- Carries drive down through the hollow steering spindle of a mower's leg, from a belt pulley to a bevel gear.
- Datum: the point where this shaft's axis crosses the gear pair's other axis; heights upward.
- Gear: bore 15 mm with 5 mm keyway, from 16 to 38 mm. The middle of its teeth lies 18.6 mm up and 18.6 mm from the axis.
- Bearings 15 × 32 × 9: from 38 to 47 mm, and from 82.5 to 91.5 mm. The spindle's bore between them is 25 mm.
- Pulley: bore 15 mm with 5 mm keyway, from 91.5 to 121.9 mm.
- Gear and pulley must be held endways, and come off for service.
- Torque 15 N m rated, 21 N m peak, both ways, at 205 rpm.
- 800 needed a year.

At 21 N m a 15 mm shaft sees 16 × 21,000 / (π × 15³) = 32 MPa in shear. The gear's teeth also push sideways with 21,000 / 18.6 = 1,130 N, 23.9 mm below the middle of the lower bearing: 27 N m, or 32 × 27,000 / (π × 15³) = 81 MPa in bending. Together that is √(81² + 3 × 32²) = 98 MPa. Even doubled for keyseat and end thread, 196 MPa stays below the 250 MPa or so that C45 endures in a turning shaft. The bearings and hubs set the diameter, not strength.

The shaft is turned, 104.9 mm long. Between the bearings an 18 mm collar forms both shoulders. It is left as bright bar, and the collet grips it there, so both ends run true to it.

Bearing seats are 15.01 mm for a light press. Gear and pulley seats are 14.96 mm, so the hubs slide on. Each end stops 0.5 mm inside its hub, and an M5 thread there lets a screw and washer clamp hub, bearing and collar together.

The keyseats are 20 mm and 25 mm long. At 15 N m the shorter key bears 2,000 N on 15 × 2 mm: 67 MPa.

The part in build123d (millimetres):

```python
"""Leg shaft, upright; z = 0 is its lower end, 16.5 mm above the brief's datum."""

from build123d import *

LEAD = 0.5                        # lead-in chamfer of turned pieces
SLIP = 0.04                       # taken off a shaft where a keyed hub slides on
KEY_TIGHT = 0.02                  # taken off a keyseat's width (P9)
PRESS = 0.01                      # interference of a bearing on its shaft (m5) and in its bore (M7)
PITCH = {3: 0.5, 4: 0.7, 5: 0.8, 6: 1, 8: 1.25, 10: 1.5, 12: 1.75}                  # ISO 261
KEYS = {15: (5, 3, 2.3), 16: (5, 3, 2.3), 20: (6, 3.5, 2.8), 22.2: (4.76, 2.65, 2.25)}    # DIN 6885, and 3/16 inch on the crankshaft: width, depth in shaft, in hub
B6001 = (12, 28, 8)
B6002 = (15, 32, 9)
B6204 = (20, 47, 14)
B6007 = (35, 62, 14)
B3208 = (40, 80, 30.2)
(ON_6001, IN_6001), (ON_6002, IN_6002), (ON_6204, IN_6204), (ON_6007, IN_6007), (ON_3208, IN_3208) = (
    (bore + PRESS, outside - PRESS) for bore, outside, _ in (B6001, B6002, B6204, B6007, B3208))
ARM_IN = 74
CROSS_Z = 352.5
BEVEL_BACK = 38
BEVEL_FRONT = 16.5
BELT_Z = (454, 468)
SPINDLE_TOP = 444
TRACK = 12.8


def contour(steps, lead=LEAD, bore=False):
    """(radius, z) along steps of (diameter, end), from z = 0, with a lead-in on each edge that stands out."""
    way, points, start = (-1 if bore else 1), [], 0
    for k, (d, end) in enumerate(steps):
        before = way * (d - steps[k - 1][0]) if k else 9
        after = way * (d - steps[k + 1][0]) if k + 1 < len(steps) else 9
        r = d / 2
        points += [(r - way * lead, start), (r, start + lead)] if before > 3 * lead else [(r, start)]
        points += [(r, end - lead), (r - way * lead, end)] if after > 3 * lead else [(r, end)]
        start = end
    return points


def section(outside, inside=None, lead=LEAD):
    """Half section of a turned piece, in the XZ plane."""
    bore = contour(inside, lead, True) if inside else [(0, 0), (0, outside[-1][1])]
    return half_section(contour(outside, lead) + bore[::-1])


def half_section(points):
    return Plane.XZ * Face(Wire.make_polygon(points))


def tapped(size, depth):
    """A blind thread below z = 0, with its tap drill three pitches deeper."""
    core, end = (size - PITCH[size]) / 2, depth + 3 * PITCH[size]
    return Solid.revolve(half_section([(0, 0), (size / 2, 0), (size / 2, -depth), (core, -depth), (core, -end), (0, -end - 0.6 * core)]), 360, Axis.Z)


def keyseat(d, at, length, tight=KEY_TIGHT):
    """A round-ended seat on the +x side of a shaft, its middle at z = at."""
    width, deep, _ = KEYS[d]
    with BuildPart(mode=Mode.PRIVATE) as seat:
        with BuildSketch(Plane.YZ.offset(d / 2 - deep)):
            with Locations((0, at)):
                SlotOverall(length, width - tight, rotation=90)
        extrude(amount=width)
    return seat.part


SHAFT_D = B6002[0]
COLLAR_D = 18
CROSS_KEYS = [(11, 20), (ARM_IN + 10.5 - BEVEL_FRONT, 20)]
LEG_SHAFT_Z = CROSS_Z + BEVEL_FRONT
PULLEY_TOP = BELT_Z[1] + TRACK / 2
LOW_BEARING_TOP = CROSS_Z + BEVEL_BACK + B6002[2]
LEG_SHAFT = dict(outside=[(d, z - LEG_SHAFT_Z) for d, z in ((SHAFT_D - SLIP, CROSS_Z + BEVEL_BACK), (ON_6002, LOW_BEARING_TOP), (COLLAR_D, SPINDLE_TOP - B6002[2]), (ON_6002, SPINDLE_TOP), (SHAFT_D - SLIP, PULLEY_TOP - 0.5))])
LEG_KEYS = [CROSS_KEYS[0], (PULLEY_TOP - 14.5 - LEG_SHAFT_Z, 25)]

with BuildPart() as shaft:
    revolve(section(**LEG_SHAFT), Axis.Z)
    add([keyseat(SHAFT_D, *key) for key in LEG_KEYS], mode=Mode.SUBTRACT)
    with Locations((0, 0, LEG_SHAFT["outside"][-1][1]), Rot(180, 0, 0)):
        add(tapped(5, 12), mode=Mode.SUBTRACT)

result = shaft.part
```
